- A walking robot's thigh and shin are each a pair of links side by side, tied by a crossbar. A servo drives one; this is the free-running one on the left leg.
- Datum: lower pivot axis where it crosses the leg's middle plane; x forward, y toward the knee, z outward.
- Lower pivot (0, 0): acetal journal 7.96 mm, z = 15.8 to 17.8.
- Upper pivot (0, 25): the same journal, z = 8.8 to 10.8.
- Crossbar: 6 mm round, centred on (6.3, 19.5), ending at z = 8.9 with an M2.5 thread.
- The servo box round the lower pivot fills up to 10.3 mm radius ahead of it, out to z = 15; behind, it reaches back to x = -19.6. The link swings 60° past it, forward only.
- 30 N between the pivots.
- 200 pieces a year.

The link has to step in by 7.2 mm between two bores that stay parallel. It is milled from solid 6061-T6, outer side first and then the step under the lower eye, because a bend would put springback into the bores.

Both ends are 1.5 mm thick and bored 8 mm for the journals. The step is a wall at y = 11.5 to 14. Its nearest corner to the lower pivot is 12.0 mm away, so it passes the servo box with 1.7 mm.

The shank runs forward of the pivots, at x = 3.5 to 9.5, in line with the crossbar's screw. It is the weakest section, 6 x 1.5 mm. At 30 N the step bends it with at most 30 x 7.2 / (6 x 1.5² / 6) = 96 MPa. The forward offset adds 30 x 6.5 / (1.5 x 6² / 6) = 22 MPa and the direct load 3. That is half of yield.

The part in FreeCAD (millimetres):

```python
"""Idler link left."""

import math
import FreeCAD as App
import Part
from FreeCAD import Vector

M25 = 2.5
CLEAR = {M25: 2.7}
SHEET = 1.5
LEAD_IN = 0.3
PLAY = 0.1
SERVO_H = 21
SERVO_ROOM = 0.2  # the servo box takes a case that is this much over size
HORN_Z = 7.9
PIVOT_D = 8
FLANGE_T = 0.8
END_PLAY = 0.3
IDLER_WALL = 3.5
IDLER_Z = -SERVO_H - SERVO_ROOM - IDLER_WALL
DRIVE_CHEEK_Z = HORN_Z - SHEET / 2
IDLER_CHEEK_Z = IDLER_Z - FLANGE_T - END_PLAY - SHEET / 2
YOKE_SPAN = DRIVE_CHEEK_Z - IDLER_CHEEK_Z - SHEET
LINK_L = 25
KNEE_W = 16
LINK_IN, LINK_OUT, LINK_STEP = KNEE_W / 2 + FLANGE_T + PLAY, YOKE_SPAN / 2, (11.5, 14)
LINK_TOP = [(9.5, 27.2, 1), (8, 28.6, 1), (-5.3, 31.6, 5.2), (-5.3, 21.3, 5.2), (3.5, 18.1, 2)]
IDLER_FOOT = [(3.5, 5.6, 2), (-5.6, 5.6, 5.5), (-5.6, -5.6, 5.5), (9.5, -5.6, 3)]
CROSSBAR_AT = (6.3, 19.5)


def rounded(corners):
    """A polygon from (x, y, corner radius)."""
    points = [Vector(x, y, 0) for x, y, _ in corners]
    arcs = []
    for i, (x, y, radius) in enumerate(corners):
        corner = points[i]
        back = (points[i - 1] - corner).normalize()
        ahead = (points[(i + 1) % len(points)] - corner).normalize()
        half = back.getAngle(ahead) / 2
        inward = (back + ahead).normalize()
        reach = radius / math.tan(half)
        start = corner + back * reach
        middle = corner + inward * (radius / math.sin(half) - radius)
        end = corner + ahead * reach
        arcs.append((start, middle, end))
    edges = []
    for i, (start, middle, end) in enumerate(arcs):
        edges.append(Part.Arc(start, middle, end).toShape())
        edges.append(Part.LineSegment(end, arcs[(i + 1) % len(arcs)][0]).toShape())
    return Part.Face(Part.Wire(edges))


def block(x, y, z):
    """A box between two values on each axis."""
    return Part.makeBox(x[1] - x[0], y[1] - y[0], z[1] - z[0], Vector(x[0], y[0], z[0]))


def bore(point, d, low, high):
    """A reamed hole with a lead-in at each end."""
    x, y = point
    hole = Part.makeCylinder(d / 2, high - low, Vector(x, y, low))
    bottom = Part.makeCone(d / 2 + LEAD_IN, d / 2, LEAD_IN, Vector(x, y, low))
    top = Part.makeCone(d / 2, d / 2 + LEAD_IN, LEAD_IN, Vector(x, y, high - LEAD_IN))
    return hole.multiFuse([bottom, top])


def crank(outline, inner, outer, step):
    """A link that steps in from the servo box's width to the knee's."""
    body = outline.translated(Vector(0, 0, inner)).extrude(Vector(0, 0, outer + SHEET - inner))
    across = (-LINK_L, LINK_L)
    body = body.cut(block(across, (-LINK_L, step[0]), (inner, outer)))
    return body.cut(block(across, (step[1], 2 * LINK_L), (inner + SHEET, outer + SHEET)))


def make_idler_link_left():
    part = crank(rounded(LINK_TOP + IDLER_FOOT), LINK_IN, LINK_OUT, LINK_STEP)
    part = part.cut(bore((0, 0), PIVOT_D, LINK_OUT, LINK_OUT + SHEET))
    part = part.cut(bore((0, LINK_L), PIVOT_D, LINK_IN, LINK_IN + SHEET))
    return part.cut(Part.makeCylinder(CLEAR[M25] / 2, SHEET, Vector(*CROSSBAR_AT, LINK_IN)))


result = make_idler_link_left()
Part.show(result)
```
